A robot arm's shoulder sits on an upright bracket, which would bend sideways when the robot climbs with its arm raised. Design the brace that holds it upright and also carries a radio.

All positions start at the corner where the bracket's face meets the turret plate.

- Bracket: vertical, 8 mm thick, with M4 clearance holes 20 and 60 mm up.
- Turret plate: horizontal, with countersunk M4 holes 19 and 61 mm out from the bracket, entered from below.
- Radio shelf: its underside is 146 mm up, with M4 clearance holes 19 and 61 mm out. Shelf and radio weigh under 0.5 kg.
- Worst load: 60 N m tilting the bracket sideways, with the arm upright on a 40° slope.
- Indoor use, with dust.
- Quantity: 2 a year.

All three neighbours offer clearance holes, so a flat plate on edge can take every screw in its own edges. I cut it by laser from 8 mm 6061 aluminium, 74 × 146 mm, and tap M4 threads 12 mm deep into three edges.

If the brace takes the whole 60 N m through the upper bracket screw, that screw pulls with 60 / 0.06 = 1,000 N.

A 42 × 102 mm window removes about 90 g. It is set off centre and leaves 20 mm beside the bracket, 22 mm at top and bottom, and 12 mm on the free side. The three threaded borders need that depth for their drilled holes.

The 20 mm border is also the loaded one. As a cantilever 38 mm above the foot strip, it sees 1,000 × 38 / 533 = 71 MPa, well below the alloy's yield of about 240 MPa. The window's corners have 8 mm radii.

CAD program (build123d, mm):

```python
"""Shoulder web, drawn lying flat: x runs out from the bracket's face, y up from the turret plate."""

import math
from collections import namedtuple
from functools import cache
from build123d import *

TURRET_H = 250
TURRET_PLATE = (160, 200, 6)
BRACKET_T = 8
WEB_W = 74
WEB_TOP = 402
OUTPUT_T = 11
CLEARANCE = {2.5: 2.9, 3: 3.4, 4: 4.5, 5: 5.5, 6: 6.6, 8: 9}
RECESS = 2  # of heads under a face that wears
THREAD_PITCH = {2.5: 0.45, 3: 0.5, 4: 0.7, 5: 0.8, 6: 1, 8: 1.25}
RIGHT = (1, 0, 0)
AWAY = (0, 1, 0)
NEAR = (0, -1, 0)
Holes = namedtuple("Holes", "kind d depth way points")


def grid(xs, ys, zs):
    xs, ys, zs = (v if isinstance(v, (tuple, list)) else (v,) for v in (xs, ys, zs))
    return [(x, y, z) for x in xs for y in ys for z in zs]


def drill_depth(holes):
    """A blind thread is drilled two pitches deeper than it is tapped."""
    return round(holes.depth + 2 * THREAD_PITCH[holes.d], 1) if holes.kind == "blind" else holes.depth


def countersink(kind, d):
    """The mouth for an ISO 10642 head."""
    return round(2.24 * d + 2 * RECESS * (kind == "recessed"), 2)


def turned(profile):
    """The half section through (radius, z) corners; a third number is a corner's chamfer."""
    with BuildSketch(Plane.XZ) as section:
        with BuildLine():
            Polyline(*broken(profile), close=True)
        make_face()
    return section.sketch


def broken(profile):
    corners = []
    for k, (r, z, *edge) in enumerate(profile):
        for other in (profile[k - 1], profile[(k + 1) % len(profile)]) if edge else ():
            run = math.dist((r, z), other[:2])
            corners.append((r + (other[0] - r) * edge[0] / run, z + (other[1] - z) * edge[0] / run))
        corners += [] if edge else [(r, z)]
    return corners


@cache
def hole_shape(kind, d, depth, drilled):
    r = (CLEARANCE[d] if kind in ("clear", "sunk", "recessed") else d) / 2
    wall = [(r, 0), (r, -depth), (0, -depth)]
    if kind in ("sunk", "recessed"):
        wall[:1] = [(countersink(kind, d) / 2, 0), (r, r - countersink(kind, d) / 2)]
    if kind == "blind":
        core = (d - THREAD_PITCH[d]) / 2
        wall[2:] = [(core, -depth), (core, -drilled), (0, -drilled - 0.6 * core)]
    if kind == "socket":
        wall[2:] = [(0, -depth - 0.6 * r)]
    with BuildPart() as tool:
        revolve(turned([(0, 0), *wall]), Axis.Z)
    return tool.part


def mouths(holes):
    return [Plane(point, z_dir=-Vector(holes.way)).location for point in holes.points]


def drill(*patterns):
    for holes in patterns:
        with Locations(*mouths(holes)):
            add(hole_shape(holes.kind, holes.d, holes.depth, drill_depth(holes)), mode=Mode.SUBTRACT)


PLATE_TOP = TURRET_H + TURRET_PLATE[2]
WEB_ZS = (30, 72)
WEB_YS = (PLATE_TOP + 20, PLATE_TOP + 60)
WEB_H = WEB_TOP - PLATE_TOP
WEB_HOLES = [Holes("blind", 4, 12, RIGHT, grid(0, [y - PLATE_TOP for y in WEB_YS], BRACKET_T / 2)),
             *(Holes("blind", 4, 12, way, grid([z - OUTPUT_T for z in WEB_ZS], y, BRACKET_T / 2)) for way, y in ((AWAY, 0), (NEAR, WEB_H)))]

with BuildPart() as web:
    with BuildSketch():
        Rectangle(WEB_W, WEB_H, align=Align.MIN)
        with Locations((WEB_W / 2 + 4, WEB_H / 2)):
            RectangleRounded(WEB_W - 32, WEB_H - 44, 8, mode=Mode.SUBTRACT)
    extrude(amount=BRACKET_T)
    drill(*WEB_HOLES)

result = web.part
```
